Design the front ring of a small drone camera. It holds the clear window, hides the inside of the housing and must not crop the picture.

Measure from the front face of the lens barrel, forward positive. The barrel is 18.4 mm outside and 16.3 mm inside. The camera's lens is 6.0 mm in diameter and ends 0.5 mm in front of that face. The camera's body, 8 mm square, starts 2.4 mm behind it.

The window is a shallow dome 14.2 mm in diameter and 1.0 mm thick at its rim, with a flat 0.9 mm wide round the back of its edge. Its inner face rises 0.4 mm at the centre and must not touch the lens. Both joints may be permanent. The rotor guards reach about 10 mm further forward and meet a wall first, but a post or branch that comes in between them strikes the nose. Quantity: 200,000 a year.

Both joints are permanent, so glue does the fixing and the ring needs no clips. It is moulded in ABS.

A spigot 16.1 mm in diameter enters the barrel by 1.6 mm and centres the ring with 0.1 mm of play. The ring itself is 19 mm across, slightly more than the barrel, so its edge covers the joint.

In front, a pocket 14.4 mm wide and 1.1 mm deep takes the window. Its rim then lies 0.1 mm below the ring's face, protected from knocks on the edge. Its centre stands 0.3 mm proud of that face, so a head-on knock lands on the window itself and can scratch it in front of the lens. The ring's face must therefore come 0.5 mm further forward, with the window's seat left where it is. The pocket is then 1.6 mm deep, the window's centre lies 0.2 mm below the face and a post lands on the ring, though the tip of a branch can still reach the window. The pocket's edge, then 4.2 mm outside the lens's edge and 2.0 mm in front of it, leaves the view free to 64° from the axis. The window's centre stays 0.8 mm clear of the lens.

Behind the window the throat is dished, from 12.4 mm down to a 6.4 mm aperture that closes round the lens with 0.2 mm of play. The lens stands slightly proud of the aperture, so the aperture can't crop the view. Four shallow notches mark the front face. The mould parts at the ring's back edge and in the aperture.

The part in CadQuery (millimetres):

```python
"""Lens bezel. The lens looks toward -y, and the barrel's front face, from which the brief measures, lies at y = -12.4."""

import cadquery as cq

PLAY = 0.1
POD_WALL = 1.05
BARREL_D, BARREL_END, BEZEL_D, BEZEL_END, APERTURE_D = 18.4, -12.4, 19, -14.4, 6.4
WINDOW_D = 14.2
WINDOW_SEAT = BEZEL_END + 1.1


def on_lens_axis(points):
    """A solid of revolution about the lens's axis through (r, y) points."""
    return cq.Workplane("XY").polyline(points).close().revolve(360, (0, 0, 0), (0, 1, 0))


def make_lens_bezel():
    """A notched ring with a dished throat, and a spigot that enters the barrel."""
    radius, seat, spigot = BEZEL_D / 2, WINDOW_SEAT, BARREL_D / 2 - POD_WALL - PLAY
    ring = on_lens_axis([
        (WINDOW_D / 2 + PLAY, BEZEL_END),
        (radius - 0.5, BEZEL_END),
        (radius - 0.04, BEZEL_END + 0.5),
        (radius, BARREL_END),
        (spigot, BARREL_END),
        (spigot - 0.05, BARREL_END + 1.3),
        (spigot - 0.3, BARREL_END + 1.6),
        (spigot - POD_WALL, BARREL_END + 1.6),
        (spigot - POD_WALL - 0.05, seat + 1.1),
        (APERTURE_D / 2, seat + 1.9),
        (APERTURE_D / 2, seat + 0.85),
        (WINDOW_D / 2 - 0.9, seat),
        (WINDOW_D / 2 + PLAY, seat),
    ])
    notch_start, notch_end = WINDOW_D / 2 - 0.3, radius + 1
    return (
        ring.copyWorkplane(cq.Workplane("XZ", origin=(0, BEZEL_END, 0)))
        .polarArray((notch_start + notch_end) / 2, 45, 360, 4)
        .rect(notch_end - notch_start, 1)
        .cutBlind(-0.4)
    )


result = make_lens_bezel()
```
